A rubber track belt on an underwater crawler turns round a free-running idler at its front end. This part is the idler's running wheel. Measure from the idler's axis and the belt's middle plane.

- The belt's inner face wraps at a radius of 98 mm.
- Two rows of guide horns stand 32 mm apart, centred on the middle plane, and reach 18 mm inward. The wheel runs between them.
- Along the middle the belt has windows 44 long and 20 wide at 72 pitch; the wheel bears on the bridges between them.
- The hub is stainless 304, with a 59.9 mm seat and a 68 mm shoulder 7.5 mm to one side of the middle plane.
- Driving backward at peak torque, the two belt runs pull on it with 7.8 kN together.
- It works in silt and fresh water.
- 80 a year.

The wheel only has to carry the belt's radial pull into the hub, so a flat disc is enough. I laser cut it from 15 mm stainless 304, which welds to the 304 hub and needs no paint where the belt rubs.

At 15 mm thick it has 8.5 mm of room to each row of horns, so the belt can wander a little without climbing. The outside is 195.8 mm, just under the belt's 196 mm. Left as the laser cuts them, the rim's two edges would be sharp and cut into the rubber, so both are turned to a 1 mm radius before the disc is welded on. That leaves 13 mm of flat rim under the belt. The 60 mm bore slips over the hub's seat against its shoulder for welding. That takes 0.1 mm of play, which a laser can't be trusted to hold through 15 mm plate, so the bore is cut at 58 mm and turned to 60 mm, +0.1/0. Pressure in the bore is low: 7,800 N / (60 x 15) = 8.7 MPa.

That leaves metal to spare, so six 34 mm holes on a 128 mm circle take out 0.65 kg. They leave about 17 mm of plate toward both bore and rim, and 30 mm between neighbours.

CAD program (CadQuery, mm):

```python
"""Idler disc, from its face on the hub's shoulder at z = 0; the belt's middle plane lies at z = 7.5."""

import cadquery as cq

BELT_IN_R = 98
SPROCKET_T = 15
RIM_EDGE_R = 1  # left sharp, the rim's edges would cut into the belt

idler = (
    cq.Workplane("XY")
    .circle((2 * BELT_IN_R - 0.2) / 2)
    .extrude(SPROCKET_T)
    .edges("%CIRCLE")
    .fillet(RIM_EDGE_R)  # both edges of the rim
    .faces(">Z")
    .workplane(origin=(0, 0, SPROCKET_T))
    .hole(60)
    .polarArray(128 / 2, 0, 360, 6)
    .hole(34)
)

result = idler
```
